We need 300 a year of the loose front jaw of a punch die holder. It must press a 125.4 mm die backwards, and down onto its seat at z=38. Origin: die axis, body underside; y points back.

The jaw slides along y on the body's ledge, z=38. The body's collar ends at y=-13.5; keep 1.5 mm open when clamped. Two 10 x 28 mm guide pins (x=±69, z=47) must stand 14 mm out of the jaw's ends, into sockets that allow 0.03 mm of lift. An M8 x 20 screw with a 13 x 8 mm head lies along y at z=30, head seated at y=-71.5, pulling up to 16 kN. Around it the body has a 26 mm recess, floor y=-63.5, 24 mm wide at the ledge.

The collar is 160 mm outside, top z=63, its rim sloping 25° from 130 mm; sheets slide over both. Shims under the die reach 1 mm.

The screw pulls below the die, so the jaw tips: its ends rise until the pins meet their sockets. To turn that into downward force, the sole bears only behind y=-56 and is relieved by 0.5 mm in front. The clamping face's crown, at y=-62.7, then moves down with the die. That face starts 5 mm above the seat, clear of the shims.

A 24 mm lug surrounds the screw, with 5 mm of steel under the head and 2 mm radii at the neck, its most stressed place. Its back stays at least 1.9 mm from the recess floor, more than the 1.5 mm gap.

I choose 42CrMo4 at 40 HRC, blackened. Two jaws are turned as one ring and parted, then milled, drilled, hardened and ground. The pins press into 9.99 mm holes. An 11 mm counterbore blunts the thin lip where each hole leaves the curved wall. The outside follows the collar, and the screw's head is sunk below it.

The model, in build123d:

```python
"""Jaw."""

from math import radians, tan
from build123d import *

OUTER_D = 160
SEAT_Z = 38
HEIGHT = 63
POCKET_D = 125.43  # thick turret die D, 125.4 x 30.2
LAND_D = 130  # the flat top of the rim ends here
RIM_SLOPE = 25
RIM_R = 3
EDGE = 0.5  # chamfer on turned edges
ROOT_R = 1
SPLIT_Y = -13.5  # end faces of the fixed collar
GAP = 1.5  # between collar and jaw, with a die clamped
CLEAR_D = 9
HEAD_ROOM_D = 14
HEAD_ROOM_H = 8.5
SCREW_Z = 30
LUG_D = 24
LUG_BACK_D = 133
NECK_R = 2  # root radius of the lug
SOLE_Y = -56  # the jaw bears only behind this line, so that the screw tips its middle down, and the die with it
SOLE_RELIEF = 0.5  # the seam in front of it
FOOT_H = 5  # the clamping face begins above the die's lower edge and its shims
FOOT_W = 0.5
PRESS = 0.01  # ground holes are this much under size; m6 adds 0.006 to 0.015
GUIDE_D = 10
GUIDE_X = 69
GUIDE_Z = 47
GUIDE_SEAT_L = 14  # pressed into the jaw, flush with the floor of a counterbore
GUIDE_MOUTH_D = 11  # its floor blunts the lip where the hole leaves the wall
OUTER_R, POCKET_R = OUTER_D / 2, POCKET_D / 2
RIM_Z = HEIGHT - (OUTER_D - LAND_D) / 2 * tan(radians(RIM_SLOPE))
JAW_Y = SPLIT_Y - GAP
RELIEVED_Z = SEAT_Z + SOLE_RELIEF
GUIDE_Y = JAW_Y - GUIDE_SEAT_L
GUIDES = [(x, GUIDE_Z) for x in (-GUIDE_X, GUIDE_X)]
RIM = [(OUTER_R, RIM_Z), (LAND_D / 2, HEIGHT), (POCKET_R, HEIGHT)]


def facing_front(y):
    """The upright plane at y, seen from the clamp screw's side."""
    return Plane.XZ.offset(-y)


def corners(sketch, *points):
    """The sketch's vertices at these points."""
    return [sketch.vertices().sort_by_distance(point)[0] for point in points]


with BuildPart() as jaw:
    with BuildSketch(Plane.XZ) as section:
        foot = [(POCKET_R, SEAT_Z + FOOT_H), (POCKET_R + FOOT_W, RELIEVED_Z), (LUG_BACK_D / 2, RELIEVED_Z)]
        Polygon((LUG_BACK_D / 2, 0), (OUTER_R, 0), *RIM, *foot, align=None)
        chamfer(corners(section, RIM[-1]), EDGE)
        fillet(corners(section, foot[-1]), ROOT_R)
        fillet(corners(section, RIM[0]), RIM_R)
    revolve(axis=Axis.Z)
    split(bisect_by=facing_front(JAW_Y))
    # The skirt is cut away: behind to the two flat soles, in front a little higher and round the lug.
    with BuildSketch(facing_front(SOLE_Y)):
        Rectangle(2 * OUTER_D, SEAT_Z, align=(Align.CENTER, Align.MIN))
    extrude(amount=-OUTER_R, mode=Mode.SUBTRACT)
    with BuildSketch(facing_front(SOLE_Y)) as front:
        Rectangle(2 * OUTER_D, RELIEVED_Z, align=(Align.CENTER, Align.MIN))
        with Locations((0, SCREW_Z)):
            Circle(LUG_D / 2, mode=Mode.SUBTRACT)
        fillet(corners(front, (-LUG_D / 4, RELIEVED_Z), (LUG_D / 4, RELIEVED_Z)), NECK_R)
    extrude(amount=OUTER_R, mode=Mode.SUBTRACT)
    with Locations(facing_front(-OUTER_R)):
        with Locations((0, SCREW_Z)):
            CounterBoreHole(CLEAR_D / 2, HEAD_ROOM_D / 2, HEAD_ROOM_H)
        with Locations(*GUIDES):
            CounterBoreHole((GUIDE_D - PRESS) / 2, GUIDE_MOUTH_D / 2, OUTER_R + GUIDE_Y)

result = jaw.part
```
